- Seals the lid of a robot's equipment bay against splashes (IP44). The lid comes off now and then for access.
- Datum: centre of the bay; x across, y along, in mm.
- Lid: flat inside, 426 × 382 between its downturned and upturned edges; the seal stays on it when it's lifted.
- Landing at the sides: the 4 mm thick edges of the hull's walls, x 207 to 211.
- Landing at the ends: flat sheet from y ±148 outward.
- Screws: eight M4, at x ±64 and ±193, y ±180, each in a spacer ring 8 in diameter and 2 high, which sets the gap.
- The four screws at x ±64 hold in nuts in 1.5 mm sheet, so the seal must push back gently.
- 150 a year.

The rings fix the gap at 2 mm, so I use soft self-adhesive foam 3 mm thick, squeezed by a third. At no more than 12 kPa over 17,000 mm² it pushes back with 0.2 kN in all, about 25 N a screw, which thin sheet bears easily.

It is cut as one closed frame, because every butt joint would be a leak. The outside is 422 × 374 mm, level with the walls' outer faces and clear of the lid's edges.

The end strips are 14 mm wide, centred on the screws, so that the 8 mm holes for the rings leave 3 mm of foam on both sides. The side strips have no screws and are 8 mm wide: 4 mm on the wall's edge and 4 mm inside it, so a lid that sits slightly off still seals.

The model, in CadQuery:

```python
"""Bay gasket."""

import cadquery as cq

ENDS = SIDES = (1, -1)
HULL_HALF = 207
SIDE_T = 4
OUTSIDE = HULL_HALF + SIDE_T
SCREW_X = 193
GASKET_T = 3
GASKET_W = 14
LIMITER_D = 8
LINER_SCREW_Y = 180
LINER_SCREWS = [(side * SCREW_X, end * LINER_SCREW_Y) for end in ENDS for side in SIDES]
BAY_SCREWS = [(side * 64, end * LINER_SCREW_Y) for end in ENDS for side in SIDES]

opening = (
    cq.Workplane("XY")
    .rect(2 * (HULL_HALF - SIDE_T), 2 * LINER_SCREW_Y - GASKET_W)
    .extrude(GASKET_T)
    .edges("|Z")
    .fillet(2)
)

gasket = (
    cq.Workplane("XY")
    .rect(2 * OUTSIDE, 2 * LINER_SCREW_Y + GASKET_W)
    .extrude(GASKET_T)
    .edges("|Z")
    .fillet(2)
    .cut(opening)
    .faces(">Z")
    .workplane(origin=(0, 0, GASKET_T))
    .pushPoints(LINER_SCREWS + BAY_SCREWS)
    .hole(LIMITER_D)
)

result = gasket
```
